The sliding member of a small vehicle's steering. A motor's pinion moves it sideways, and it pushes a tie rod at each end. Lengths count from its middle.

- Pinion: module 2.5, 18 teeth, 20°, 24 mm wide, with its axis square to the slide and 32 mm from it.
- Guides: two bronze bushes with a bore of 24.07 mm. Their outer faces are at ±65 mm.
- Travel: 49 mm each way. It ends when the shoulder of a tie rod's joint meets a bush.
- The joints have M12 stems, 18 mm long, and must be replaceable.
- Force: 2.1 kN in use, 4.2 kN at the motor's peak.
- Greased and kept dry by bellows, but never serviced between overhauls.
- 20 a year.

The pinion's pitch radius is 22.5 mm, so the pitch line lies 32 − 22.5 = 9.5 mm off the bar's axis. On a 24 mm bar that leaves 2.5 mm to the surface, just one module, and the teeth can be milled straight into the round, gap by gap.

Seventeen gaps reach 62.8 mm to each side. At full travel nearly two pitches are left beyond the pinion's middle. Each is cut 0.1 mm wider than nominal, for backlash.

The length follows from the stops: 65 + 49 = 114 mm to each end, so 228 mm. Threads are 22 mm deep for the 18 mm stems.

At 4.2 kN one tooth, taken as 14.7 mm wide at the pitch line, sees 4,200 / (14.7 × 2.5 × 0.485) = 236 MPa. Wear matters more than that, with bushes and pinion running on the same surface. I choose 42CrMo4, harden it along the teeth and grind the bar to its fit in the bushes.

CAD program (build123d, mm):

```python
"""Rack."""

import math
from build123d import *

SIDES = (-1, 1)  # right, left
ON_FLOOR = (Align.CENTER, Align.CENTER, Align.MIN)


def contour(corners, grow=0.0):
    """A face through corners (x, y) or (x, y, radius), counter-clockwise, moved outward by grow."""
    points, arcs = [Vector(*c[:2]) for c in corners], []
    for k, corner in enumerate(corners):
        before, after = (points[k] - points[k - 1]).normalized(), (points[(k + 1) % len(points)] - points[k]).normalized()
        turn = math.atan2(before.cross(after).Z, before.dot(after))
        out = Vector(before.Y + after.Y, -before.X - after.X).normalized()
        at = points[k] + out * grow / math.cos(turn / 2)
        radius = corner[2] + grow * math.copysign(1, turn) if len(corner) > 2 and corner[2] else 0
        reach = radius * abs(math.tan(turn / 2))
        arcs.append((at - before * reach, at - out * math.copysign(radius, turn) * (1 / math.cos(turn / 2) - 1), at + after * reach))
    edges = []
    for k, (start, middle, end) in enumerate(arcs):
        if (start - arcs[k - 1][2]).length > 1e-6:
            edges.append(Edge.make_line(arcs[k - 1][2], start))
        if (end - start).length > 1e-6:
            edges.append(Edge.make_three_point_arc(start, middle, end))
    return Face(Wire(edges))


def pins(points, diameter, z0, z1, plane=Plane.XY, mode=Mode.ADD):
    with Locations(*[plane.location * Pos(x, y, min(z0, z1)) for x, y in points]):
        Cylinder(diameter / 2, abs(z1 - z0), align=ON_FLOOR, mode=mode)


def holes(points, diameter, z0, z1, plane=Plane.XY):
    pins(points, diameter, z0, z1, plane, Mode.SUBTRACT)


def turned(profile, plane=Plane.XY, mode=Mode.ADD):
    """Revolves a profile of (radius, z) about the plane's Z axis."""
    revolve(plane.location * Plane.XZ.location * contour(profile), Axis(plane.origin, plane.z_dir), mode=mode)


RACK_D = 24
RACK_HALF = 114
RACK_THREAD = (22, 27)


def tie_rod_threads():
    """In both ends of a bar along y."""
    for end in SIDES:
        holes([(0, 0)], 12, end * RACK_HALF, end * (RACK_HALF - RACK_THREAD[0]), Plane.XZ)
        holes([(0, 0)], 10.2, end * RACK_HALF, end * (RACK_HALF - RACK_THREAD[1]), Plane.XZ)


MODULE = 2.5
BACKLASH = 0.1
RACK_PITCH_X = MODULE - RACK_D / 2
RACK_GAPS = 17

tan, root, tip = math.tan(math.radians(20)), RACK_PITCH_X + 1.25 * MODULE, -RACK_D / 2 - 1
half = lambda x: math.pi * MODULE / 4 + BACKLASH / 2 + (RACK_PITCH_X - x) * tan
gaps = [Pos(0, (k - RACK_GAPS // 2) * math.pi * MODULE, -RACK_D) * contour([(tip, -half(tip)), (root, -half(root)), (root, half(root)), (tip, half(tip))]) for k in range(RACK_GAPS)]
with BuildPart() as rack:
    turned([(0, -RACK_HALF), (RACK_D / 2 - 1, -RACK_HALF), (RACK_D / 2, 1 - RACK_HALF), (RACK_D / 2, RACK_HALF - 1), (RACK_D / 2 - 1, RACK_HALF), (0, RACK_HALF)], Plane.XZ)
    extrude(Sketch(gaps), amount=2 * RACK_D, dir=(0, 0, 1), mode=Mode.SUBTRACT)
    tie_rod_threads()

result = rack.part
```
